On the right side of a small robot, one piece links the lifting servo to the plough's wing. Positions are from the lift axis and the robot's centreline.

- Servo lever: face 45.5 mm from the centreline, M3 threads on the axis and 33 mm ahead.
- Two 5 mm tie rods end at the same face, with M3 threads: 53 mm ahead and 2 above, 52 ahead and 33 below. The lower one meets a stop when the plough is down.
- Wing: 1.5 mm sheet, front face 93 mm ahead at the centreline and swept back 13°. The underside of its floor is 78 mm below. Its two 3.4 mm holes are 39 mm along it: one through the wall, 8 mm up, one through the floor, 8 mm ahead of the wall.
- The ground is 85 mm below. Lowering turns the plough by 2.9°.
- The deck's top is 15 mm below; the hull's front is 30 mm ahead.
- 12 N rearward, anywhere out to 82 mm from the centreline.
- Three a year.

The plate must go forward over the deck, down past the hull's front, and forward again to the wing. That makes a Z, laser cut from 2 mm 5052. The upper arm is 24 mm high and clears the deck by 3 mm. The leg is 18 mm wide and stands 15 mm ahead of the hull.

At the bottom a 17 mm tab is bent inward along the back of the swept wing, and a foot turns forward under the wing's floor. The wing is thus screwed in two directions. Lowered, the foot almost touches the ground, so its hole is countersunk 6 mm wide from below.

Flat sheet is weak in twist and across its plane. With 12 N at the wing's end, 35.5 mm outside the plate, the leg sees 3 x 426 / (18 x 2²) = 18 MPa, far below yield. The same moment bends the upper arm across its plane, with at most 426 / 11.7 = 36 MPa beside its 11 x 6.5 mm slot.

The model, in FreeCAD:

```python
"""Right plough plate. x runs from nose to tail, y from the centreline to the right, z up from the ground; the lift axis is at x = 27, z = 85."""

import math
import FreeCAD as App
import Part
from FreeCAD import Vector

SHEET = 2
MID_SHEET = 1.5
M3_CLEAR = 3.4
SHEET_SINK = 6
DECK_Z = 68
DECK_TOP = DECK_Z + SHEET
HORN_FACE = 44.5
BRACKET_FLOOR = 15
AXIS_Z = DECK_TOP + BRACKET_FLOOR
LIFT_X, LIFT_GAP, LEVER = 27, 1, 33
PLATE_Y = LIFT_GAP + HORN_FACE
PLATE_FRONT, PLATE_LEG, PLATE_R, PLATE_KNEES = -36, 18, 12, (33, 22)
PLATE_TAB_Z, PLATE_TAB = (9, 28), 17
TIE_RODS = [(-26, 87), (-25, 52)]
PLOUGH_X = -66
PLOUGH_Z = 7
SWEEP = 13
WING_SCREW_AT, WING_SCREW_OFF = 39, 8               # along the wing; above and ahead of its corner


def sin(degrees):
    return math.sin(math.radians(degrees))


def cos(degrees):
    return math.cos(math.radians(degrees))


def holes(points, way, d, depth):
    """Cylinders that start at the points and run along way."""
    return [Part.makeCylinder(d / 2, depth, Vector(*p), way) for p in points]


def line(a, b):
    return Part.LineSegment(a, b).toShape()


def arc(a, b, c):
    return Part.Arc(a, b, c).toShape()


def path(points):
    """The edges from the first point to the last; a third number is that corner's own radius."""
    edges, start = [], Vector(*points[0][:2])
    for before, p, after in zip(points, points[1:], points[2:]):
        corner = Vector(*p[:2])
        radius = p[2] if len(p) > 2 else 0
        if radius:
            a = (Vector(*before[:2]) - corner).normalize()
            b = (Vector(*after[:2]) - corner).normalize()
            half = a.getAngle(b) / 2
            reach = radius / math.tan(half)
            middle = corner + (a + b).normalize() * (radius / math.sin(half) - radius)
            edges += [line(start, corner + a * reach), arc(corner + a * reach, middle, corner + b * reach)]
            start = corner + b * reach
        else:
            edges.append(line(start, corner))
            start = corner
    edges.append(line(start, Vector(*points[-1][:2])))
    return edges


def folded(points, t):
    """The section of a bent sheet: one face runs through the points, the metal lies on its left."""
    ways = [(Vector(*b) - Vector(*a)).normalize() for a, b in zip(points, points[1:])]
    near, far = [], []
    for p, a, b in zip(points, [ways[0], *ways], [*ways, ways[-1]]):
        turn, shift = a.cross(b).z, Vector(-a.y - b.y, a.x + b.x, 0) * (t / (1 + a.dot(b)))
        radii = (0, 0) if abs(turn) < 1e-9 else (2 * t, t) if turn > 0 else (t, 2 * t)
        near.append((*p, radii[0]))
        far.append((p[0] + shift.x, p[1] + shift.y, radii[1]))
    return Part.Face(Part.Wire(path(near + far[::-1] + near[:1])))


def along_y(face, y0, y1):
    """Extrudes a face that is drawn in x and z."""
    upright = face.rotated(Vector(0, 0, 0), Vector(1, 0, 0), 90)
    return upright.translated(Vector(0, y0, 0)).extrude(Vector(0, y1 - y0, 0))


def along_z(face, z0, z1):
    return face.translated(Vector(0, 0, z0)).extrude(Vector(0, 0, z1 - z0))


Z = Vector(0, 0, 1)


def on_wing(along, behind=0.0):
    """(x, y) of a point on the right wing, measured from the apex along its front face."""
    return (PLOUGH_X + along * sin(SWEEP) + behind * cos(SWEEP), along * cos(SWEEP) - behind * sin(SWEEP))


WING_BACK = Vector(cos(SWEEP), -sin(SWEEP), 0)
WING = App.Placement(Vector(PLOUGH_X, 0, PLOUGH_Z), App.Rotation(Z, -SWEEP))
FOOT_SINK = (*on_wing(WING_SCREW_AT, -WING_SCREW_OFF), PLOUGH_Z - SHEET)


def countersinks(points, way, d):
    """90 degree sinks for M3; way points into the work."""
    return [Part.makeCone(d / 2, M3_CLEAR / 2, (d - M3_CLEAR) / 2, Vector(*p), way) for p in points]


def wing_holes():
    return (holes([(*on_wing(WING_SCREW_AT), PLOUGH_Z + WING_SCREW_OFF)], WING_BACK, M3_CLEAR, MID_SHEET + SHEET)
            + holes([FOOT_SINK], Z, M3_CLEAR, MID_SHEET + SHEET))


def slot(x, y, length, width):
    """A slot along x, centred on (x, y)."""
    r, c = width / 2, (length - width) / 2
    return Part.Face(Part.Wire([
        line(Vector(x - c, y - r, 0), Vector(x + c, y - r, 0)),
        arc(Vector(x + c, y - r, 0), Vector(x + c + r, y, 0), Vector(x + c, y + r, 0)),
        line(Vector(x + c, y + r, 0), Vector(x - c, y + r, 0)),
        arc(Vector(x - c, y + r, 0), Vector(x - c - r, y, 0), Vector(x - c, y - r, 0)),
    ]))


outside = PLATE_Y + SHEET
corner = (outside + MID_SHEET * sin(SWEEP)) / cos(SWEEP)
toe, back = on_wing(corner, MID_SHEET)[0] + 5, PLATE_FRONT + PLATE_LEG

edges = path([(LIFT_X, AXIS_Z + PLATE_R), (PLATE_FRONT, AXIS_Z + PLATE_R, 1), (PLATE_FRONT, PLATE_KNEES[0], 2), (toe, PLATE_TAB_Z[1]), (toe, PLATE_TAB_Z[0]), (toe + 4, PLATE_TAB_Z[0]),
              (back, PLATE_KNEES[1], 1), (back, AXIS_Z - PLATE_R, 2), (LIFT_X, AXIS_Z - PLATE_R)])
edges.append(arc(Vector(LIFT_X, AXIS_Z - PLATE_R, 0), Vector(LIFT_X + PLATE_R, AXIS_Z, 0), Vector(LIFT_X, AXIS_Z + PLATE_R, 0)))
side = along_y(Part.Face(Part.Wire(edges)), PLATE_Y, outside)

tab = along_z(folded([(toe, outside), on_wing(corner, MID_SHEET), on_wing(corner - PLATE_TAB, MID_SHEET)], SHEET), *PLATE_TAB_Z)

foot = folded([(-WING_SCREW_OFF - 5, -SHEET), (MID_SHEET + SHEET, -SHEET), (MID_SHEET + SHEET, 2 * SHEET)], SHEET)
foot = along_y(foot, corner - PLATE_TAB, corner - 5).transformed(WING.toMatrix())

plate = side.fuse(tab).fuse(foot).removeSplitter()

side_holes = [(x, PLATE_Y, z) for x, z in [(LIFT_X, AXIS_Z), (LIFT_X - LEVER, AXIS_Z), *TIE_RODS]]
cutters = holes(side_holes, Vector(0, 1, 0), M3_CLEAR, SHEET)
cutters.append(along_y(slot(LIFT_X - LEVER + 10, AXIS_Z, 11, 6.5), PLATE_Y, outside))
cutters += wing_holes()
cutters += countersinks([FOOT_SINK], Z, SHEET_SINK)
for cutter in cutters:
    plate = plate.cut(cutter)

result = plate.removeSplitter()
Part.show(result)
```
